Four equal pieces like this make the ring-shaped duct round an underwater vehicle's propeller, with the vanes that carry it. Stations run aft along the propeller's axis, from the point about which the thruster swings. The duct sits on a plastic hub whose cone falls from 75 mm radius at station 45 to 41 mm at 125, and which can be drilled and tapped anywhere, as deep as the thruster's housing inside it, 33 mm in radius. The propeller has three blades, 384 mm across, centred at station 178, and its blades reach no further forward than station 158. Its boss, 48 mm in radius at the front, begins at station 127. Swung by 15° at 1.5 m/s, the whole duct takes about 60 N sideways, which one quarter may have to carry alone. It may knock against ice. Sixteen a year.

Sixteen curved pieces a year don't pay for a mould, and vanes between two rings are awkward to mill. Printed PA12 gives duct, vanes and hub shell in one piece and stands sea water. A quarter is about 330 mm across, where the whole ring is 440.

The duct's section is a foil from station 100 to 220. Its throat of 197 mm radius leaves the blade tips 5 mm. Two vanes a quarter make eight in all; with three blades, no two blades pass a vane at once. They lean aft toward the duct, and end ahead of the propeller's blades.

The hub shell, 8 mm thick along the radius, lies on the cone, which centres it. Two countersunk M5 screws hold each quarter. A plain butt joint would be weak, so four fingers interlock at each joint, two from each quarter, each reaching 4°, about 15 mm, past the middle of the joint, with 0.2 mm for epoxy between their sides. If the fingers' ends and the hub shell's edges touched the next quarter's, there would be no room for epoxy or for the printer's error. So the notches are 0.6 mm deeper than the fingers that enter them, and the hub shell's edges are set back 0.3 mm each, which leaves 0.6 mm there too. The bond is still to be knock-tested cold.

CAD program (FreeCAD, mm):

```python
"""Duct quarter. Stations run along z, from the point about which the thruster swings; AFT is the vehicle's name for x, which here points out from the axis."""

import math
import FreeCAD as App
import Part
from FreeCAD import Vector

GLUE_GAP = 0.2
END_GAP = 0.6  # from the fingers' ends and the hub shell's edges to the next quarter, for epoxy and the printer's error
HULL_R = 266.5
HUB_X = 45
HUB_END = 125
HUB_R = 83
HUB_END_R = 49
HUB_WALL = 8
HUB_SCREW_X = 93
DUCT_NOSE, DUCT_TAIL = (217, 100), 220  # radius and station of the leading edge; station of the trailing edge
DUCT_OUT = [(219.5, 106), (220, 122), (217, 160), (210, 195), (203, DUCT_TAIL)]
DUCT_IN = [(212, 104), (205, 119), (198.5, 150), (197, 175), (198.5, 202), (201.5, DUCT_TAIL)]
VANES, VANE_AT, VANE_SCREW_AT = 8, 31.5, 9
FINGERS, FINGER_LAP = (90, 122, 142, 162, 230), 4  # the quarters interlock: stations between the fingers, and degrees that each reaches past the butt
VANE_ROWS = [(48, 81, 70, 10, 10), (110, 103, 59, 8, 4), (208, 137, 38, 6, 0)]  # radius, station, chord, thickness, skew
CLEARANCE = {3: 3.4, 4: 4.5, 5: 5.5, 6: 6.6, 8: 9, 10: 11}
UP = Vector(0, 0, 1)
AFT = Vector(1, 0, 0)
SIDES = (-1, 1)


def sin(degrees):
    return math.sin(math.radians(degrees))


def cos(degrees):
    return math.cos(math.radians(degrees))


def seat(at, way=UP):
    """A place on a face; its z points out of the face."""
    return App.Placement(at, App.Rotation(UP, way))


def profile(*points):
    """A closed outline, of radii and stations."""
    corners = [Vector(r, 0, z) for r, z in points]
    return Part.Face(Part.makePolygon(corners + corners[:1]))


def blunt_outline(points):
    """A smooth curve through the points, closed by a straight tail."""
    curve = Part.BSplineCurve()
    curve.interpolate(points)
    return Part.Wire([curve.toShape(), Part.makeLine(points[-1], points[0])])


def countersink(seats, size, depth):
    head, r = 1.12 * size, CLEARANCE[size] / 2
    hole = profile((0, 1), (head + 1, 1), (r, r - head), (r, -depth - 1), (0, -depth - 1)).revolve(Vector(), UP, 360)
    return [hole.transformed(place.toMatrix()) for place in seats]


HUB_CONE = math.degrees(math.atan((HUB_R - HUB_END_R) / (HUB_END - HUB_X)))
HUB_SEAT = seat(Vector(HUB_R - (HUB_SCREW_X - HUB_X) * sin(HUB_CONE) / cos(HUB_CONE), 0, HUB_SCREW_X), Vector(cos(HUB_CONE), 0, sin(HUB_CONE)))
QUARTER_SCREWS = [App.Placement(Vector(), App.Rotation(UP, VANE_SCREW_AT + k * 360 / VANES)) * HUB_SEAT for k in range(VANES // 4)]


def foil(origin, along, chord, thickness):
    """A foil section across AFT, with its nose toward -along and a blunt tail."""
    across = AFT.cross(along)
    stations = [(0.03, 0.48), (0.12, 0.83), (0.3, 1), (0.55, 0.83), (0.8, 0.48), (1, 1 / thickness)]
    sides = [[origin + along * ((s - 0.5) * chord) + across * (side * t * thickness / 2) for s, t in stations] for side in SIDES]
    nose = origin - along * (chord / 2)
    return blunt_outline([*reversed(sides[0]), nose, *sides[1]])


def make_duct_quarter():
    vane = Part.makeLoft([foil(Vector(r, 0, z), Vector(0, sin(skew), cos(skew)), chord, thickness) for r, z, chord, thickness, skew in VANE_ROWS], True)
    core = profile((0, HUB_X - 20), (HUB_R - HUB_WALL / 2, HUB_X - 20), (HUB_R - HUB_WALL / 2, HUB_X), (HUB_END_R - HUB_WALL / 2, HUB_END), (0, HUB_END))
    vane = vane.cut(core.rotated(Vector(), UP, 90).revolve(Vector(), UP, 360))

    section = Part.Face(blunt_outline([Vector(r, 0, z) for r, z in [*reversed(DUCT_IN), DUCT_NOSE, *DUCT_OUT]]))
    duct = section.rotated(Vector(), UP, -FINGER_LAP).revolve(Vector(), UP, 90 + 2 * FINGER_LAP)
    deeper = math.degrees(END_GAP / min(DUCT_IN)[0])  # the notches' extra depth, taken at the throat
    for k, (z0, z1) in enumerate(zip(FINGERS, FINGERS[1:])):
        low, high = z0 - GLUE_GAP / 2, z1 + GLUE_GAP / 2
        gap = profile((HUB_R, low), (HULL_R, low), (HULL_R, high), (HUB_R, high))
        start = 90 - FINGER_LAP - deeper if k % 2 else deeper - 2 * FINGER_LAP
        duct = duct.cut(gap.rotated(Vector(), UP, start).revolve(Vector(), UP, 3 * FINGER_LAP))

    hub = profile((HUB_R - HUB_WALL, HUB_X), (HUB_R, HUB_X), (HUB_END_R, HUB_END), (HUB_END_R - HUB_WALL, HUB_END)).revolve(Vector(), UP, 90)
    vanes = [vane.rotated(Vector(), UP, VANE_AT + k * 360 / VANES) for k in range(VANES // 4)]
    duct = duct.fuse([hub] + vanes).removeSplitter()

    # these two set the hub shell's edges back, and end short of the duct
    duct = duct.cut(Part.makeBox(4 * HUB_R, END_GAP, 4 * HUB_END, Vector(-2 * HUB_R, -END_GAP / 2, -2 * HUB_END)))
    duct = duct.cut(Part.makeBox(END_GAP, 4 * HUB_R, 4 * HUB_END, Vector(-END_GAP / 2, -2 * HUB_R, -2 * HUB_END)))
    for hole in countersink(QUARTER_SCREWS, 5, HUB_WALL):
        duct = duct.cut(hole)
    return duct


result = make_duct_quarter()
Part.show(result)
```
